A robot's turret has an open cable tray that needs a cover, removable without taking off the motor. Coordinates are from the turret's vertical axis: x to the rear, y to the far side.

The tray's rim is flat, 144 to 155 mm in radius, with M4 threads at radius 149.5 and angles -110, -66, -22, 22, 60 and 104 degrees. A 130 mm square motor stands on the axis. A post fills x -45 to 75, y 68 to 88. A cable outlet ends at x = -68 on the far side. On the near side a cast deck, 2 mm below the rim, ends at the same x. A cast beam at the deck's height closes the tray between post and outlet.

Four motor leads, up to 9 mm thick and with 36 mm plugs, rise at x 113, y 48, through a split grommet made for a 30 mm hole. A grease nipple at x 0, y -76 must stay open to an 18 mm gun head. Dust and splashes fall from above; the tray drains by itself. Volume: 600 a year.

The cover has to go on past a motor and post that are already standing. That makes it a C, open to the front, which slides in from the rear. It is flat, so I laser cut it from 4 mm 5052 and paint it.

The outside radius is 157 mm, 2 mm over the rim. The cut-out clears the motor by 1 mm and the post and outlet by 2 mm. On the near side the plate runs on to x = -97, so it overlaps the deck by 29 mm.

A 20 mm wide slot runs from the grease nipple into the motor's cut-out. An 18 mm slot leaves the 18 mm gun head no play, and paint narrows it further; this one leaves 1 mm a side, less the paint.

The 30 mm hole takes the grommet, and six 4.5 mm holes match the rim's threads. The 36 mm plugs don't pass a 30 mm hole, so with a closed one the lid can't come off until all four leads are drawn out. A 10 mm wide slot at y 48 therefore runs from this hole into the motor's cut-out; with the grommet out and the leads in a row, the lid slides off past them.

The gap round the motor and the two slots aren't sealed. The lid sheds dust and splashes, and the drained tray deals with what gets through.

The part in CadQuery (millimetres):

```python
"""Turret lid."""

from math import cos, radians, sin
import cadquery as cq

CLEAR = {3: 3.4, 4: 4.5, 5: 5.5, 6: 6.6, 8: 9, 10: 11, 12: 13.5}

LARGE_FRAME = 130
BUSH = 30
RING_R = 155
LID_T = 4
DECK_EDGE = -68
LID_BOSS_R = 5.5
CHEEK_REAR = -105
POST_Y = (68, 88)
POST_FOOT = (-45, 75)
LID_BUSH_AT = (123, 23)
LID_R, LID_CORNER, LID_SCREW_ANGLES, GUN_R, LEAD_R = 157, 12, (-110, -66, -22, 22, 60, 104), 10, 5  # the last two: half the widths of the slots


def polar(r, angle):
    return r * cos(radians(angle)), r * sin(radians(angle))


LID_POINTS = [polar(RING_R - LID_BOSS_R, a) for a in LID_SCREW_ANGLES]
J1_NIPPLE_AT = (0, -LARGE_FRAME / 2 - 11)
LID_BUSH = polar(*LID_BUSH_AT)

half = LARGE_FRAME / 2 + 1

# it slides in past the motor and the post
opening = (
    cq.Workplane("XY")
    .polyline([
        (CHEEK_REAR + 8, -LID_R), (CHEEK_REAR + 8, -half), (half - LID_CORNER, -half), (half, LID_CORNER - half), (half, half - 8),
        (POST_FOOT[1] + 2, half), (POST_FOOT[1] + 2, POST_Y[1] + 2),
        (DECK_EDGE + 2, POST_Y[1] + 2), (DECK_EDGE + 2, LID_R), (-2 * LID_R, LID_R), (-2 * LID_R, -LID_R),
    ])
    .close()
    .extrude(LID_T)
    .edges("|Z").edges(">X").fillet(3)
)

lid = (
    cq.Workplane("XY")
    .circle(LID_R)
    .extrude(LID_T)
    .cut(opening)
    # for the grease gun
    .pushPoints([(0, J1_NIPPLE_AT[1] / 2)])
    .slot2D(-J1_NIPPLE_AT[1] + 2 * GUN_R, 2 * GUN_R, 90)
    .cutBlind(LID_T)
    # the lid slides off past the leads
    .pushPoints([(LID_BUSH[0] / 2, LID_BUSH[1])])
    .slot2D(LID_BUSH[0] + 2 * LEAD_R, 2 * LEAD_R)
    .cutBlind(LID_T)
    .pushPoints([LID_BUSH])
    .circle(BUSH / 2)
    .cutBlind(LID_T)
    .pushPoints(LID_POINTS)
    .circle(CLEAR[4] / 2)
    .cutBlind(LID_T)
)

result = lid
```
